Three panels of a robot's torso box meet at this piece, and it holds them together. It is used at both sides and under the lid. The datum lies on the third panel's inner face, midway between front and back: in the middle of the lid, and on the sides 21.5 mm below the lid's inner face.

- The front and back panels are parallel, with 56 mm between their inner faces.
- Each has two 3.4 mm screw holes, 10 mm apart and centred on the datum, 7 mm in from the third panel's inner face.
- The third panel fits between them, at right angles, and has two 3.4 mm holes, 15 mm to either side of the datum toward front and back.
- All screws are M3 and go in from outside, where no hand can reach the inside.
- One panel is taken off often, so the threads must last.
- Somebody may lift the robot by any panel: 19 N.
- Three are needed a year.

Three faces at right angles call for a U. It is laser-cut from 1.5 mm 5052-H32, a grade that bends well, and gets two bends with a 1.5 mm inside radius. The web is 56 mm over its outer faces, so the bracket also sets the distance between the panels.

Sheet of 1.5 mm holds barely three turns of an M3 thread, which would soon wear. Six 4.2 mm holes therefore take pressed-in steel clinch nuts, which also stay put when nobody can hold them.

The strip is 20 mm wide, so a pair of nuts 10 mm apart keeps 5 mm from hole centre to edge. The flanges are 14 mm high, with the holes halfway up, clear of the bend.

If the third panel is pulled with 19 N, the web bends by 9.5 N × 13 mm. Across a nut hole that is 21 MPa, against a yield of 193.

CAD program (FreeCAD, mm):

```python
"""Torso bracket."""

import FreeCAD as App
import Part
from FreeCAD import Vector

STRIP = 1.5
PAIR = 10  # between the two screws of a bracket's flange
CLINCH_HOLE = 4.2
TORSO_D = 56  # between front and back
TORSO_STRIP, TORSO_FLANGE, TORSO_SCREW, TORSO_WEB_PAIR = 20, 14, 7, 30


def channel(left, right, height, t, width):
    """A U, with its web on z = 0 and its outer faces at x = left and right."""
    points = [
        (left, 0), (right, 0), (right, height), (right - t, height),
        (right - t, t), (left + t, t), (left + t, height), (left, height),
    ]
    corners = [Vector(x, -width / 2, z) for x, z in points]
    profile = Part.Face(Part.makePolygon(corners + corners[:1]))
    u = profile.extrude(Vector(0, width, 0))
    # bends: radius t inside, 2 * t outside
    for z, radius in ((0, 2 * t), (t, t)):
        bends = [e for e in u.Edges
                 if abs(e.CenterOfMass.y) < 1e-6 and abs(e.CenterOfMass.z - z) < 1e-6]
        u = u.makeFillet(radius, bends)
    return u


bracket = channel(-TORSO_D / 2, TORSO_D / 2, TORSO_FLANGE, STRIP, TORSO_STRIP)

holes = []
for side in (-1, 1):
    # through the web
    holes.append(Part.makeCylinder(
        CLINCH_HOLE / 2, STRIP + 2, Vector(side * TORSO_WEB_PAIR / 2, 0, -1)))
    # through both flanges
    holes.append(Part.makeCylinder(
        CLINCH_HOLE / 2, TORSO_D + 2,
        Vector(-TORSO_D / 2 - 1, side * PAIR / 2, TORSO_SCREW), Vector(1, 0, 0)))

result = bracket.cut(holes)
Part.show(result)
```
